On the left side of a tracked mower a guard keeps branches and hands off the wheels; branches brush along it, but it carries none of the machine's load, and 300 are needed a year. With widths from the machine's middle, lengths rearward from the middle road wheel and heights from the ground, it mounts on three M6 studs with shoulders at width 427.5 mm and 12 mm of thread, at length/height -265/132, -80/139 and 99/148, while the track's outer edge is at 420. Wheel bolts with 18 mm hexagon heads reach width 428.5 at -180/90, 0/90, 180/90 and -60/273, and must take a 25 mm socket with the guard on, as must the front wheel's bolt, which shifts between -390 and -340 at height 90; the sprocket's bolts, within 65 mm of 320/243, stay open, and nothing may pass width 440.

The guard is a cover, so 1.5 mm DC01 is enough, cut by laser and folded once. It lies flat on the stud shoulders, 7.5 mm clear of the track, with 7 mm holes for the M6 studs.

The fold runs lengthwise at height 118. Below it a strip flares out by 10 mm down to height 91, which stiffens the long lower edge. Three notches in this strip, 37 mm wide at the edge, let a socket onto the road wheels' bolts.

The upper edge dips round -60/273. The upper wheel's bolt head stands 1 mm past the guard's inner face, so a straight edge would foul it. The front's lower corner is cut away round the shifting bolt, and at the sprocket's height the rear edge stops 89 mm short of its axis, clear of its bolts. Four level and five slanted slots, 9 mm wide, are cut in the same pass. At its widest the guard is at 439 mm.

The part in CadQuery (millimetres):

```python
"""Left guard. x points outward from its flat outer face, which lies at width 429; y is the length and z the height."""

import math
import cadquery as cq

BEND_R = 2  # inside, on most folded sheet
CLEAR = {3: 3.4, 4: 4.5, 5: 5.5, 6: 6.6, 8: 9, 10: 11, 12: 12.5}  # holes for screws
ROAD_YS = (-180, 0, 180)
GUARD_T = 1.5
GUARD_FOLD = 118
GUARD_LOW = 91
GUARD_FLARE = 10
GUARD_OUTLINE = [(274, 122, 0), (286, 132, 6), (232, 178, 90), (230, 281, 8), (34, 281, 8), (20, 236, 45), (-42, 208, 62), (-98, 236, 45), (-112, 294, 5),
                 (-356, 169, 10), (-356, 153, 8), (-322, 134, 30)]  # y, z, radius
GUARD_STUDS = [(-265, 132), (-80, 139), (99, 148)]
GUARD_LEVEL_SLOTS = [(130, 178 + 21 * k, length) for k, length in enumerate((112, 168, 168, 112))]  # y, z, length
GUARD_SLANT_SLOTS, GUARD_SLANT, GUARD_SLOT_W = [(-99 - 31 * k, 137, 102 - 14 * k) for k in range(5)], 26, 9


def tan(degrees):
    return math.tan(math.radians(degrees))


def polar(radius, degrees, centre=(0, 0)):
    return centre[0] + radius * math.cos(math.radians(degrees)), centre[1] + radius * math.sin(math.radians(degrees))


def outline(points):
    """A flat sketch through (x, y) corners; a third number rounds that corner."""
    corners = [p[:2] for p in points]
    sketch = cq.Sketch().polygon(corners + corners[:1])
    for p in points:
        if len(p) > 2 and p[2]:
            sketch = sketch.vertices(cq.NearestToPointSelector((p[0], p[1], 0))).fillet(p[2]).reset()
    return sketch


def at_height(a, b, height):
    """The point at a height on the line from a to b."""
    return a[0] + (b[0] - a[0]) * (height - a[1]) / (b[1] - a[1]), height


def make_left_guard():
    """Its lower strip flares out over the road wheels and is notched round their bolts."""
    front, rear = -312, 268
    drop = math.hypot(GUARD_FLARE, GUARD_FOLD - GUARD_LOW)  # along the flared strip
    angle = math.degrees(math.atan2(GUARD_FLARE, GUARD_FOLD - GUARD_LOW))
    setback = BEND_R * tan(angle / 2)
    bend_z = GUARD_FOLD + setback

    # upper flange, with its slots and stud holes
    upper = cq.Workplane("YZ").placeSketch(outline([
        at_height((rear, GUARD_FOLD), GUARD_OUTLINE[0], bend_z),
        *GUARD_OUTLINE,
        at_height((front, GUARD_FOLD), GUARD_OUTLINE[-1], bend_z),
    ])).extrude(-GUARD_T)
    for y, z, length in GUARD_LEVEL_SLOTS:
        upper = upper.pushPoints([(y, z)]).slot2D(length, GUARD_SLOT_W).cutBlind(-GUARD_T)
    for y, z, length in GUARD_SLANT_SLOTS:
        middle = polar(length / 2, 90 + GUARD_SLANT, (y, z))
        upper = upper.pushPoints([middle]).slot2D(length + GUARD_SLOT_W, GUARD_SLOT_W, 90 + GUARD_SLANT).cutBlind(-GUARD_T)
    upper = upper.pushPoints(GUARD_STUDS).circle(CLEAR[6] / 2 + 0.2).cutBlind(-GUARD_T)

    # flared strip, drawn downward from the fold line
    lip = cq.Plane(origin=(0, 0, GUARD_FOLD), xDir=(0, 1, 0), normal=(GUARD_FOLD - GUARD_LOW, 0, GUARD_FLARE))
    low_front = at_height((front, 0), (front + 14, -drop), -setback)
    low_rear = at_height((rear, 0), (rear - 44, -drop), -setback)
    lower = cq.Workplane(lip).placeSketch(outline([
        low_front, (front + 14, -drop, 8), (rear - 44, -drop, 30), low_rear,
    ])).extrude(-GUARD_T)
    for y in ROAD_YS:
        notch = outline([(y - 19, -drop - 1), (y + 19, -drop - 1), (y + 10, -drop + 19, 11), (y - 10, -drop + 19, 11)])
        lower = lower.cut(cq.Workplane(lip).placeSketch(notch).extrude(-GUARD_T))

    # bend between them
    centre = (BEND_R, bend_z)
    bend = (
        cq.Workplane("XZ", origin=(0, low_rear[0], 0))
        .moveTo(0, bend_z)
        .threePointArc(polar(BEND_R, 180 + angle / 2, centre), polar(BEND_R, 180 + angle, centre))
        .lineTo(*polar(BEND_R + GUARD_T, 180 + angle, centre))
        .threePointArc(polar(BEND_R + GUARD_T, 180 + angle / 2, centre), (-GUARD_T, bend_z))
        .close()
        .extrude(low_rear[0] - low_front[0])
    )
    return upper.union(bend).union(lower)


result = make_left_guard()
```
